A robot's arm hangs on this shaft and is swung by it.

Positions run outward along the axis from the inner face of the inner bearing:
- Bearings of 20 mm bore at 0 to 7 and 28 to 35 mm. The shaft is pressed in from outside and must not creep out.
- Belt pulley: bore 20 H7, centred at -18, with a keyway for a 6 x 4 x 16 mm key. Its hub has a radial hole for an M4 screw at -31.5, opposite the key.
- Arm: a flat plastic face at 57 mm with an 18.3 mm centre hole and four 3.4 mm holes on a 32 mm circle.
- The arm's cable, 4.5 mm thick with a 10 x 5 mm plug, must pass through the middle.

Worst loads are 8.5 N m of torque, and 50 N across the axis, 457 mm outside the middle of the outer bearing. 40 a year, for dry indoor use.

The plug decides the bore: 10 x 5 mm measures 11.2 mm across its corners, so the shaft is drilled 12 mm. That leaves a tube of 20 x 12 mm under the bearings. The side load bends it with 50 x 0.457 = 22.9 N m, or 33 MPa, which C45 carries easily. The shaft is turned and blackened.

The journal is 20.01 mm for a press fit. The tail is 19.96 mm, so that the bearings and the pulley slide over it. Outside the bearings, a 23.5 mm step takes the thrust. At zero, a groove for a circlip keeps the shaft from creeping out.

The pulley's key lies in a seat 2.5 mm deep, which still leaves 1.5 mm of wall over the bore. An M4 thread at -31.5 only holds the pulley in place.

At the arm's end, a 44 x 6 mm flange has four M3 threads, and a 17.9 mm pilot centres the arm.

The part in build123d (millimetres):

```python
"""Shoulder shaft. Hollow, for the arm's cable. The key drives it; the hub screw only keeps the pulley from sliding."""

from build123d import *

STACK = 35
CIRCLIPS = {8: (7.6, 0.8, 3.2), 20: (19, 1.2, 4), 25: (23.9, 1.2, 4.4)}  # DIN 471: groove, thickness, lug
FLANGE_D = 44
FLANGE_PCD = 32
PITCH_X = 97
KEY = (16, 6, 4)
KEY_SEAT = 2.5
BELT_Z = -18
SHOULDER_X = 203
SHOULDER_ROOT = -49
ON_FLOOR = (Align.CENTER, Align.CENTER, Align.MIN)
CUT = Mode.SUBTRACT
UP = (0, 0, 1)


def facing(point, way, x=None):
    """A place whose z points the given way. A screw's place lies under its head and points out of the work."""
    return Plane(point, x_dir=x, z_dir=way).location


def circle_of(pcd, z=0, count=4, start=45):
    return [Rot(0, 0, start + 360 * k / count) * Pos(pcd / 2, 0, z) for k in range(count)]


def boss(places, d, low, high, mode=Mode.ADD):
    """A cylinder at each place, from low to high along its z."""
    with Locations(*[place * Pos(0, 0, low) for place in places]):
        Cylinder(d / 2, high - low, align=ON_FLOOR, mode=mode)


def hole(places, d, low, high):
    boss(places, d, low, high, CUT)


def turned(outside, inside=()):
    """Revolves a profile of (diameter, z) about z; both lists rise in z."""
    bore = [(d / 2, z) for d, z in inside[::-1]] or [(0, outside[-1][1]), (0, outside[0][1])]
    with BuildSketch(Plane.XZ) as profile:
        Polygon(*[(d / 2, z) for d, z in outside], *bore, align=None)
    revolve(profile.sketch, Axis.Z)


def barrel(d, low, high, edge=0.5):
    """A diameter between two chamfered ends; a negative edge gives the mouths of a bore."""
    return [(d - 2 * edge, low), (d, low + abs(edge)), (d, high - abs(edge)), (d - 2 * edge, high)]


def shaft_profile(d, tail, flange, seat, pilot, bore):
    """A k5 journal from its circlip groove at z = 0 to a shoulder, with a slip-fit tail and a flange with a pilot. flange: diameter, thickness."""
    back, end = seat - flange[1], seat + 2
    return ([(d - 1.04, -tail), (d - 0.04, 0.5 - tail), (d - 0.04, -0.6), (d + 0.01, -0.5), (d + 0.01, STACK), (d + 3.5, STACK), (d + 3.5, back),
             (flange[0] - 1, back), (flange[0], back + 0.5), (flange[0], seat - 0.5), (flange[0] - 1, seat), (pilot, seat), (pilot, end - 0.5), (pilot - 1, end)],
            barrel(bore, -tail, end, -0.5))


def circlip_groove(d):
    """Diameter, start and end of the DIN 471 groove that ends at z = 0."""
    return CIRCLIPS[d][0], -CIRCLIPS[d][1] - 0.1, 0


def groove(bottom, low, high):
    with BuildSketch(Plane.XY.offset(low)) as ring:
        Circle(bottom / 2 + 3)
        Circle(bottom / 2, mode=CUT)
    extrude(ring.sketch, amount=high - low, mode=CUT)


SHOULDER_SEAT = SHOULDER_X + SHOULDER_ROOT - PITCH_X
PULLEY_HUB_Z = BELT_Z - 13.5
SHOULDER_SHAFT = shaft_profile(20, 5.5 - PULLEY_HUB_Z, (FLANGE_D, 6), SHOULDER_SEAT, 17.9, 12)


def key_place(d, z):
    """The floor of the keyseat on the +x side of a shaft."""
    return facing((d / 2 - KEY_SEAT, 0, z), (1, 0, 0), UP)


def key_outline(at=Location()):
    with BuildSketch(Plane(at)) as outline:
        SlotOverall(*KEY[:2])
    return outline.sketch


PULLEY_KEY = key_place(20, BELT_Z)

with BuildPart() as shaft:
    turned(*SHOULDER_SHAFT)
    groove(*circlip_groove(20))
    extrude(key_outline(PULLEY_KEY), amount=KEY[2], mode=CUT)
    hole(circle_of(FLANGE_PCD, SHOULDER_SEAT), 3, -6, 0)
    hole([facing((0, 0, PULLEY_HUB_Z), (-1, 0, 0))], 4, 0, 11)

result = shaft.part
```
